- Joins a lift cylinder's hollow rod to the customer's carriage.
- Carriage side: male stud M16 x 1.5, 34 mm long.
- Rod side, measured down from the rod's top face: a 27.5 mm mouth to 11, then female M27 x 1.5 to 25. An M4 set screw comes in radially at 5.5.
- The rod is 35 mm across. A cap with a 35 mm bush and a wiper is slid on over this piece at assembly.
- A turning screw inside the rod comes up to 38 mm below the top face at worst.
- It is tightened with a spanner.
- 5,000 N in push or pull; no side load.
- Dry, dusty air. 1,200 per year.

Stud, collar and plug are turned as one piece from C45 bar, worked from both ends, then blackened. The weakest section is the stud's run-out groove, 13.7 mm across: 5,000 / 147 mm² = 34 MPa.

Push goes through the collar's face into the rod's end, so the plug's thread is spared. The collar is 34.8 mm across, a little under the rod, so that bush and wiper pass over it. It is 8 mm high, with two flats at 32 mm for the spanner.

The plug is 23 mm long and stays 15 mm clear of the screw below. A pilot, 27.45 x 3.2 mm, centres it in the mouth. Below that, a 23.5 mm neck gives the set screw a place to bear without bruising a thread. The last 12 mm carry M27 x 1.5.

The model, in CadQuery:

```python
"""Rod end."""

import cadquery as cq

EDGE = 0.5  # broken edges and lead-ins
LEAD_IN = 1  # on the free ends of both threads
SLIP = 0.05  # play of a pilot
RELIEF = 3  # width of the stud's run-out groove
ROD_HEAD_M = 27
ROD_MOUTH_D = 27.5
ROD_MOUTH_L = 11
COLLAR_D, COLLAR_H, COLLAR_AF = 34.8, 8, 32
STUD_M, STUD_L, STUD_NECK_D = 16, 34, 13.7  # M16 x 1.5 of ISO 15552
PLUG_PILOT_L, PLUG_NECK_D, PLUG_L = 3.2, 23.5, 23  # the rod end's plug

end = (
    cq.Workplane("XY")
    .circle(COLLAR_D / 2)
    .extrude(COLLAR_H)
    .faces(">Z")
    .edges()
    .chamfer(EDGE)
    .faces(">Z")
    .workplane()
    .circle(STUD_NECK_D / 2)
    .extrude(RELIEF)
    .faces(">Z")
    .workplane()
    .circle(STUD_M / 2)
    .extrude(STUD_L - RELIEF)
    .faces(">Z")
    .edges()
    .chamfer(LEAD_IN)
)

end = (
    end.faces("<Z")
    .workplane()
    .circle((ROD_MOUTH_D - SLIP) / 2)
    .extrude(PLUG_PILOT_L)
    .faces("<Z")
    .workplane()
    .circle(PLUG_NECK_D / 2)  # the rod's set screw bears on this neck
    .extrude(ROD_MOUTH_L - PLUG_PILOT_L)
    .faces("<Z")
    .workplane()
    .circle(ROD_HEAD_M / 2)  # M27 x 1.5
    .extrude(PLUG_L - ROD_MOUTH_L)
    .faces("<Z")
    .edges()
    .chamfer(LEAD_IN)
)

flats = (
    cq.Workplane("XY")
    .pushPoints([(COLLAR_AF, 0), (-COLLAR_AF, 0)])
    .box(COLLAR_AF, COLLAR_D, COLLAR_H, centered=(True, True, False))
)
end = end.cut(flats)  # spanner flats

result = end
```
